A crossed roller bearing on a robot joint's output has a sliding inner ring that must be clamped from behind. The shaft carries an M30 × 0.5 thread, full from 0.5 to 2.4 mm behind the bearing's rear face. On that face the inner ring spans 30 to 33 mm diameter, and the outer ring, which stands still, begins at 36.6 mm. Planet gear washers start 2.8 mm behind the face. The joint sees 15 N m of tilt over a roller circle of 34.7 mm, runs in grease, and needs 1,500 of these a year.

With 2.8 mm of room, the nut is 2.5 mm thick and stays 0.3 mm clear of the washers. It engages 1.9 mm of full thread, nearly four turns. The tilt pulls with up to 2 × 15.1 N m/34.7 mm = 870 N, about 5 MPa over the thread's cylinder, so plain C45 is enough.

The clamping face and the thread are cut in one chucking. A face out of square with its thread would press the thin inner ring on one side and tilt it.

The outside is 35 mm, 0.8 mm short of the standing outer ring all round. Four notches, cut with a 3 mm cutter, take a pin spanner. They reach in to 33 mm diameter and no further, so the face that bears on the inner ring stays whole. They are milled before the nut is parted off, while the bar still holds it.

The part in build123d (millimetres):

```python
"""Bearing nut."""

import math
from build123d import *

POINT = math.tan(math.radians(20))  # height of a 140 degree drill point over its radius
NUT_W = 2.5
NUT_M = 30
NUT_R = 17.5
NUT_NOTCHES, NUT_NOTCH_D, NUT_NOTCH_AT = 4, 3, 18
NUT_OUTLINE = [(NUT_R, 0, "C", 0.2), (NUT_R, NUT_W), (NUT_M / 2, NUT_W), (NUT_M / 2, 0)]
FROM_REAR = Rot(180, 0, 0)


def polar(radius, angle):
    return radius * math.cos(math.radians(angle)), radius * math.sin(math.radians(angle))


def circle_of(radius, count, first=0):
    return [polar(radius, first + 360 * k / count) for k in range(count)]


def section(corners):
    """Half the section of a round piece, in the XZ plane."""
    with BuildSketch(Plane.XZ) as half:
        Polygon(*[corner[:2] for corner in corners], align=None)
        for r, z, kind, size in (corner for corner in corners if len(corner) > 2):
            (chamfer if kind == "C" else fillet)(half.vertices().sort_by_distance((r, z, 0))[0], size)
    return half.sketch


def hole(d, depth, mouth=None, pilot=None, beyond=0):
    """A hole along +z, with a 90 degree mouth; a pilot drill may run on beyond it and leave its point."""
    top = [(mouth / 2, 0), (d / 2, (mouth - d) / 2)] if mouth else [(d / 2, 0)]
    end = [(pilot / 2, depth), (pilot / 2, depth + beyond), (0, depth + beyond + POINT * pilot / 2)] if pilot else [(0, depth)]
    with BuildPart() as cutter:
        revolve(section([(0, 0), *top, (d / 2, depth), *end]))
    return cutter.part


def drill(cutter, places, z=0, from_rear=False):
    with Locations([Pos(x, y, z) * (FROM_REAR if from_rear else Rot()) for x, y in places]):
        add(cutter, mode=Mode.SUBTRACT)


NOTCH_CENTRES = circle_of(NUT_NOTCH_AT, NUT_NOTCHES)

with BuildPart() as nut:
    revolve(section(NUT_OUTLINE))
    drill(hole(NUT_NOTCH_D, NUT_W), NOTCH_CENTRES)

result = nut.part
```
